Cover for a heated microplate shaker, 1,500 a year.

Lid shut, origin on the hinge axis, y rearward, z up:
- Deck at z 2, 248 mm wide; keypad from y -190. Two push-in bumpers, 2 mm high, for 5 mm holes, rest on it.
- Platform, 222 x 150 mm, centred at y -89, up to z 20, orbiting by 1 mm.
- Heated plate, 220 x 150 mm, centred at y -84, z 43 to 45, M3 screws at ±104.5, ±68.5 from its centre. Heater and foam reach z 48.6. The heater runs at up to 60 °C, with a thermal cut-out at 75 °C.
- Hinge plate inside the rear, 2.6 mm before the axis, leaning forward 3°; M3 nuts at x ±104, z 26 and x ±60, z 16. Posts and knuckles need 9 mm round the axis, within x ±107.
- Handle in front, M3 threads at x ±45.5, z 25.

Open, it takes 50 N at the handle, 197 mm from the axis.

A deep shell with bosses suits injection moulding in tough ABS. The walls are 3 mm with 3° draft, which also gives the hinge plate its leaning seat.

The lid is 237 x 177 x 48 mm. Its ceiling at z = 49 just clears the heater's stack. Four short bosses take melted-in M3 inserts for the heated plate.

The bumpers sit in 9 mm bosses in the front corners, 1.9 mm clear of the orbiting platform. Their holes run 43 mm deep, tapering from 5 to 2.6 mm, because solid bosses would leave sink marks.

The rear rim is cut away up to z = 10 for the hinge. The screw holes in front and rear, and a 4 mm hole in each side, are drilled afterwards, so the mould needs no slides for them.

Whether the ABS round the four rear screws stands 50 N x 0.197 m = 9.9 N m is to be tested.

The model, in CadQuery:

```python
"""Lid."""

import math
import cadquery as cq

WALL, DRAFT = 3, 3  # millimetres, degrees
LEAN = math.tan(math.radians(DRAFT))
M3_CLEAR = 3.4


def corners(x, y):
    return [(sx * x, sy * y) for sy in (-1, 1) for sx in (-1, 1)]


def both_sides(*points):
    return [(side * x, y) for x, y in points for side in (-1, 1)]


CORNER_SCREWS = corners(104.5, 68.5)
LID_W, LID_L, LID_H, LID_R, LID_EDGE_R, RIM_Z = 237, 177, 48, 6, 6, 4
KNUCKLE_R = 2.6
LID_REAR = WALL - KNUCKLE_R / math.cos(math.radians(DRAFT)) - RIM_Z * LEAN
LID_FRONT = LID_REAR - LID_L
BUMPERS, BUMPER_BOSS, BUMPER_D = both_sides((LID_W / 2 - 5.5, LID_FRONT + 5.5)), 9, 5
CORE_DEPTH, CORE_TIP, CORE_LEAN = 43, 2.6, 0.55  # the bumpers' holes core the bosses, and lean in with the walls
SIDE_HOLE_D, SIDE_HOLE_Y, SIDE_HOLE_Z = 4, -10, 34
INSERT_D, INSERT_L = 4, 3  # M3 inserts, in holes 1 deeper
RELIEF_W, RELIEF_Z = 220, 10  # in the rear rim, over the hinges
LID_PLATE_T = 2
LID_PLATE_Y = -84
LID_PLATE_Z = 43
LEAF_SCREWS = both_sides((104, 26), (60, 16))
HANDLE_Z, HANDLE_SCREWS = 21, both_sides((45.5, 0))
COS, SIN = math.cos(math.radians(DRAFT)), math.sin(math.radians(DRAFT))
REAR_WALL = cq.Plane((0, -KNUCKLE_R * COS, -KNUCKLE_R * SIN), (1, 0, 0), (0, -COS, -SIN))  # its inner face, in the lid
FRONT_WALL = cq.Plane((0, LID_FRONT, RIM_Z), (1, 0, 0), (0, -COS, SIN))  # its outer face


def lid_body(inset):
    """The lid's outer shape, or the room that lies inset inside it."""
    height, radius = LID_H - inset, LID_R - inset / 2

    def section(z):
        return (
            cq.Sketch()
            .rect(LID_W - 2 * (inset + z * LEAN), LID_L - 2 * (inset + z * LEAN))
            .vertices()
            .fillet(radius)
        )

    return (
        cq.Workplane("XY", origin=(0, LID_REAR - LID_L / 2, RIM_Z))
        .placeSketch(section(0), section(height).moved(cq.Location((0, 0, height))))
        .loft()
        .faces(">Z")
        .edges()
        .fillet(LID_EDGE_R - inset)
    )


def lid_relief():
    bottom = RELIEF_W / 2
    top = bottom - (RELIEF_Z - RIM_Z) / math.tan(math.radians(80))
    return (
        cq.Workplane("XZ", origin=(0, 1, 0))
        .polyline([(-bottom, RIM_Z), (bottom, RIM_Z), (top, RELIEF_Z), (-top, RELIEF_Z)])
        .close()
        .extrude(2 * WALL)
    )


def lid_moulding():
    ceiling, seat = RIM_Z + LID_H - WALL, LID_PLATE_Z + LID_PLATE_T
    outer = lid_body(0)
    lid = outer.cut(lid_body(WALL))
    for x, y in BUMPERS:
        boss = cq.Solid.makeCone(BUMPER_BOSS / 2, BUMPER_BOSS / 2 + 0.5, LID_H - 1, cq.Vector(x, y, RIM_Z))
        lid = lid.union(cq.Workplane(obj=boss))
    for x, y in BUMPERS:
        rings = [
            cq.Wire.makeCircle(
                d / 2,
                cq.Vector(x - math.copysign(lean, x), y + lean, RIM_Z + z),
                cq.Vector(0, 0, 1),
            )
            for z, lean, d in ((0, 0, BUMPER_D), (CORE_DEPTH, CORE_LEAN, CORE_TIP))
        ]
        lid = lid.cut(cq.Workplane(obj=cq.Solid.makeLoft(rings)))
    lid = lid.intersect(outer)
    for x, y in CORNER_SCREWS:
        boss = cq.Solid.makeCone(3.9, 4, ceiling - seat, cq.Vector(x, y + LID_PLATE_Y, seat))
        lid = lid.union(cq.Workplane(obj=boss))
    inserts = (
        cq.Workplane("XY", origin=(0, LID_PLATE_Y, seat))
        .pushPoints(CORNER_SCREWS)
        .circle(INSERT_D / 2)
        .extrude(INSERT_L + 1)
    )
    return lid.cut(inserts).cut(lid_relief())


def lid_holes():
    """The screw holes in the lid's front and rear walls, from outside."""
    front = (
        cq.Workplane(FRONT_WALL)
        .pushPoints([(x, y + HANDLE_Z) for x, y in HANDLE_SCREWS])
        .circle(M3_CLEAR / 2)
        .extrude(-(WALL + 0.1))
    )
    rear = (
        cq.Workplane(REAR_WALL)
        .workplane(offset=-WALL)
        .pushPoints(LEAF_SCREWS)
        .circle(M3_CLEAR / 2)
        .extrude(WALL + 0.1)
    )
    return [front, rear]


def side_holes():
    x = LID_W / 2 - (SIDE_HOLE_Z - RIM_Z) * LEAN
    return [
        cq.Workplane(cq.Plane((side * x, SIDE_HOLE_Y, SIDE_HOLE_Z), (0, 1, 0), (side * COS, 0, SIN)))
        .circle(SIDE_HOLE_D / 2)
        .extrude(-(WALL + 1))
        for side in (-1, 1)
    ]


lid = lid_moulding()
for hole in lid_holes() + side_holes():
    lid = lid.cut(hole)

result = lid
```
